A hard plastic wheel cup on a classroom robot needs a soft base layer, on which narrower tyre rings are then stretched.

- The cup is tapered: 61.5 mm across at 7 mm from its closed face, 63.1 mm at 30 mm.
- The next ring has a free bore of 65 mm and covers 17.3 to 29.8 mm from the closed face. It must sit tight and be supported over its full width.
- The layer may lie anywhere between 5 and 40 mm from the closed face.
- It goes on by hand and comes off again for renewal, so nothing may be permanent.
- The wheel carries 1.3 N. If a child holds the tyre, the drive stalls at 0.35 N m.
- Dry indoor use; 20 a year, with no money for tooling.

A plain ring cut from natural-rubber tube needs no tooling and grips by its own stretch. The free bore is 61 mm, 0.5 to 2.1 mm under the cup, so it goes on by hand and still pulls tight at the small end.

With a 2.5 mm wall it measures 66 mm free and about 67 to 68 mm where the next ring lies, 2 to 3 mm over that ring's bore. The width of 23 mm, from 7 to 30 mm, supports the next ring fully and adds grip on the cup.

At 2% stretch and a modulus of about 2 MPa, the ring presses on the cup with some 14 N in all. With friction of 0.8 at 31 mm radius that holds about 0.35 N m, just the stall torque. The rings above squeeze it further. The friction is assumed, so hold a wheel against its drive to test it.

CAD program (build123d, mm):

```python
"""Inner tread: axis z, one end on z = 0, which sits 7 mm from the cup's closed face."""

from build123d import *

TREADS = {"inner": (66, 23, 7), "middle": (69, 12.5, 17.3), "outer": (72, 12.5, 17)}  # diameter, width, from the closed face
TREAD_WALLS = {"inner": 2.5, "middle": 2, "outer": 2}
layer = "inner"

diameter, width, _ = TREADS[layer]
with BuildPart() as tread:
    with BuildSketch():
        Circle(diameter / 2)
        Circle(diameter / 2 - TREAD_WALLS[layer], mode=Mode.SUBTRACT)
    extrude(amount=width)

result = tread.part
```
